The moving end of a cable chain has to ride along with a carriage plate. Design the arm that carries it, level with the plate's top.

Measure x outward from the plate's left edge, y along the plate from its first M6 thread. The M6 threads are at x −10, y 0 and 74. The chain's end piece sits on top of the arm, with four M4 bolts at x 19 and 85, y 56 and 80, and nuts below. Its pivot is at y 5. The chain is 77 mm wide, centred at x 52, and the first link dips below the arm's level there, up to 27 mm around the pivot.

An adjusting cam, 18 mm in diameter, turns 1 mm off centre about x −11, y 37. Behind it, at x −20, is the edge of a plate that shifts 1 mm. Chain and cables weigh on the arm with 60 N at most. 200 a year.

Everything that this arm joins lies on one level, so it can be a flat laser-cut plate with no bends: 3 mm S355, 112 × 110 mm, with 2 mm radii at its corners.

It overlaps the carriage plate by 18 mm, which takes the two M6 screws and stops short of the shifting plate behind. A bay, 26 mm wide, cut through that overlap leaves the cam free to turn.

Below the chain's pivot the outer corner is cut away, 82 mm wide and up to y 35. That is 30 mm past the pivot, so the first link can dip without touching. The remaining arm is 65 mm wide. It leaves the carriage plate 52 mm from the chain's middle, where 60 N bends it with 3.1 N m. If the 50 mm wide land past the bay took all of that, it would see 42 MPa. The weight hangs at the pivot, 70 mm to the side of that land's middle, and twists it with 4.2 N m, or 28 MPa in shear. Together that is about 64 MPa, well under the steel's 355. The four chain bolts go through 4.5 mm holes outside the carriage plate, so their nuts can be reached from below.

The model, in OpenSCAD:

```openscad
/*
Chain bracket, seen from above.

The origin is the outer corner that is cut away, on the underside: x 94, y -10 in the brief. Here x runs toward the carriage plate.
CHAIN_X and ARM_X are measured from the plate's middle, 110 mm inside its left edge; CHAIN_END_Y, GEARBOX_Y and ARM_Y from 110 mm before the first M6 thread.
*/

$fn = 96;
eps = 0.01;

CLEAR_M4 = 4.5;
CLEAR_M6 = 6.6;
DRIVE_Y = 86;
EDGE_HOLE_X = 100;
EDGE_HOLE_Y = [24, 98];
GEARBOX_Y = 147;
CHAIN_X = -162;
CHAIN_END_Y = 115;
END_HOLE_X = 33;
END_HOLE_Y = [51, 75];
// chain bracket
ARM_X = [-204, -92];
ARM_Y = [100, 210];
ARM_T = 3;
ARM_R = 2;
ARM_NOTCH = [82, 45];  // lets the first link dip
ARM_BAY = [18, 26];  // round the eccentric
SIDES = [-1, 1];
END_HOLES = [for (side = SIDES, y = END_HOLE_Y) [side * END_HOLE_X, y]];
ARM_W = ARM_X[1] - ARM_X[0];
ARM_L = ARM_Y[1] - ARM_Y[0];
ARM_BAY_CORNERS = [
    for (c = [[0, -1], [1, -1], [1, 1], [0, 1]])
        [ARM_W - c[0] * ARM_BAY[0], GEARBOX_Y - ARM_Y[0] + c[1] * ARM_BAY[1] / 2]
];
ARM_OUTLINE = concat(
    [[ARM_NOTCH[0], 0], [ARM_W, 0]],
    ARM_BAY_CORNERS,
    [[ARM_W, ARM_L], [0, ARM_L], [0, ARM_NOTCH[1]], ARM_NOTCH]
);
ARM_END_HOLES = [for (p = END_HOLES) [CHAIN_X + p[0] - ARM_X[0], CHAIN_END_Y + p[1] - ARM_Y[0]]];
ARM_PLATE_HOLES = [for (y = EDGE_HOLE_Y) [-EDGE_HOLE_X - ARM_X[0], DRIVE_Y + y - ARM_Y[0]]];

// rounds outer and inner corners alike
module rounded(r) {
    offset(r = -r) offset(r = 2 * r) offset(delta = -r) children();
}

module holes(places, d) {
    for (p = places)
        translate([p[0], p[1], -eps])
            cylinder(d = d, h = ARM_T + 2 * eps);
}

module bracket() {
    difference() {
        linear_extrude(height = ARM_T)
            rounded(ARM_R) polygon(ARM_OUTLINE);
        holes(ARM_END_HOLES, CLEAR_M4);
        holes(ARM_PLATE_HOLES, CLEAR_M6);
    }
}

bracket();
```
